A toy truck's front axle is pushed and pulled by two links, whose ball ends sit under the chassis. This part closes their sockets from below.

Datum: the chassis's flat underside; x forward and y left from its middle.

- The balls are 6 mm across, centred on the underside at x 35, y ±21.2. The chassis holds their upper halves.
- The links leave forward, 10 degrees outward and 15 degrees downward, and swing up by 17 degrees.
- Each link pulls or pushes with up to about 70 N.
- The chassis has pilot holes for 2 mm tapping screws, 1.6 mm wide and 6.4 mm deep, at (33.1, ±26.7) and (34.3, ±14.2).
- The battery hatch ends at x 29.1. Its tab, 8 mm wide, has a round end about (33, -7.5).
- Its latch, 6.4 mm wide at y 5.8, needs an edge at x 34.5 to catch on.
- 60,000 a year, used dry, among dust and stones.

Two half sockets, a slot and a latch edge all open toward one flat face, so a single ABS moulding does the job with no slides.

The body is a strip 2.8 mm thick. At each ball it swells into a dome 4.5 mm deep. The socket is 6.2 mm across, which leaves 1.4 mm of wall under the ball and 0.1 mm of play around it. The socket's mouth flares by 54 degrees to each side, so the link's neck stays free through its swing.

A pull of 70 N bears on the mouth's rim. Its level part, 68 N, wedges the halves apart with about 68 × tan 54° / π = 30 N. As the link slopes 15 degrees downward, up to 70 × sin 15° = 18 N more bears on the cap, which makes about 48 N. Each ball has a screw on either side, 6 and 7 mm away, so this hardly bends the strip. The four holes are 2.2 mm, for 2 mm tapping screws.

The hatch's tab enters an open slot 8.5 mm wide. A rim of about 1.4 mm runs round its end and keeps the strip in one piece there. The latch's notch is 7.4 mm wide and stops at x 34.5, with some 2.6 mm of material left ahead of it for the barb to hold on.

CAD program (CadQuery, mm):

```python
"""Front link cap. Here z counts from the ground: the chassis's underside lies at z 58.5, and the cap hangs below it."""

import math
import cadquery as cq

DRAFT = 1
CLEAR = 2.2
TYRE_D = 92
AXLE_Z = TYRE_D / 2
BALL_D = 6
BALL_PLAY = 0.2
SOCKET_R = 4.7
SOCKET_MOUTH = 54
SOCKET_DOME = [(4.6, 0), (4.5, 1.6), (3.5, 3.3), (2.4, 4.1), (1, 4.5)]
LINK_IN = (35, 21.2, 58.5)
LINK_OUT = (80.5, 29.5, AXLE_Z)
LINK_SPLAY = math.degrees(math.atan2(LINK_OUT[1] - LINK_IN[1], LINK_OUT[0] - LINK_IN[0]))
TUB_END_X = 37.4
SEAM_Z = LINK_IN[2]  # the chassis's underside, on which the cap closes
CAP_Z = 55.7
CAP_X = 29.4
CAP_Y = 29.2
CAP_SCREWS = [(33.1, 26.7), (34.3, 14.2)]
HATCH_X = 29.1
HATCH_SCREW = (33, -7.5)
HATCH_TAB_R = 4
LATCH_Y = 5.8
LATCH_W = 6.4
LATCH_EDGE = 5.4


def polar(r, angle):
    return r * math.cos(math.radians(angle)), r * math.sin(math.radians(angle))


def both(points):
    """The points and their images on the other side of the truck."""
    return [(x, side * y) for x, y in points for side in (-1, 1)]


def turned(profile, at):
    """A solid of revolution about the vertical through at, from (radius, place) along its outside."""
    points = [(0, profile[0][1]), *profile, (0, profile[-1][1])]
    return cq.Workplane("XZ", origin=at).polyline(points).close().revolve(360, (0, 0, 0), (0, 1, 0))


def ball_room(at, heading):
    """The lower half of the mouth and the socket for a link's ball; the mouth flares and opens level toward heading."""
    r, lip = (BALL_D + BALL_PLAY) / 2, 90 - SOCKET_MOUTH
    flare = polar(SOCKET_R + 0.5, lip)
    return (
        cq.Workplane(cq.Plane(origin=at, xDir=(*polar(1, heading - 90), 0), normal=(0, 0, 1)))
        .moveTo(0, -r)
        .threePointArc(polar(r, (lip - 90) / 2), polar(r, lip))
        .lineTo(*flare)
        .lineTo(flare[0] + 0.6, 8.2)
        .lineTo(0, 8.2)
        .close()
        .revolve(180, (0, 0, 0), (0, 1, 0))
    )


depth = CAP_Z - SEAM_Z
seam = cq.Workplane("XY", origin=(0, 0, SEAM_Z))

# The strip that traps two lower links
strip = (
    cq.Sketch()
    .polygon([
        (CAP_X, -CAP_Y),
        (35.2, -CAP_Y),
        (TUB_END_X - 0.3, -24),
        (TUB_END_X - 0.3, 24),
        (35.2, CAP_Y),
        (CAP_X, CAP_Y),
        (CAP_X, -CAP_Y),
    ])
    .vertices("(<Y or >Y) and (not <X)")
    .fillet(2)
    .reset()
    .vertices("<X")
    .fillet(0.5)
    .reset()
)
cap = seam.placeSketch(strip).extrude(depth, taper=DRAFT)

for side in (-1, 1):
    at = (LINK_IN[0], side * LINK_IN[1], SEAM_Z)
    cap = cap.union(turned([(r, -z) for r, z in SOCKET_DOME], at))
    cap = cap.cut(ball_room(at, side * LINK_SPLAY))

screws = seam.pushPoints(both(CAP_SCREWS)).circle(CLEAR / 2).extrude(depth - 2)
cap = cap.cut(screws)

# The rim around the hatch's screw tab
x, y = HATCH_SCREW
rim = seam.moveTo(x, y).circle(HATCH_TAB_R + 1.6).extrude(depth, taper=DRAFT)
cap = cap.union(rim)
cap = cap.cut(seam.moveTo(CAP_X - 2, -7.5).rect(4, 15).extrude(depth))

tab_w = 2 * HATCH_TAB_R + 0.5
cap = cap.cut(seam.moveTo(x - 3, y).slot2D(6 + tab_w, tab_w).extrude(depth))

# The latch's notch
latch_x0, latch_x1 = CAP_X - 1, HATCH_X + LATCH_EDGE
cap = cap.cut(
    seam.moveTo((latch_x0 + latch_x1) / 2, LATCH_Y)
    .rect(latch_x1 - latch_x0, LATCH_W + 1)
    .extrude(depth)
)

result = cap
```
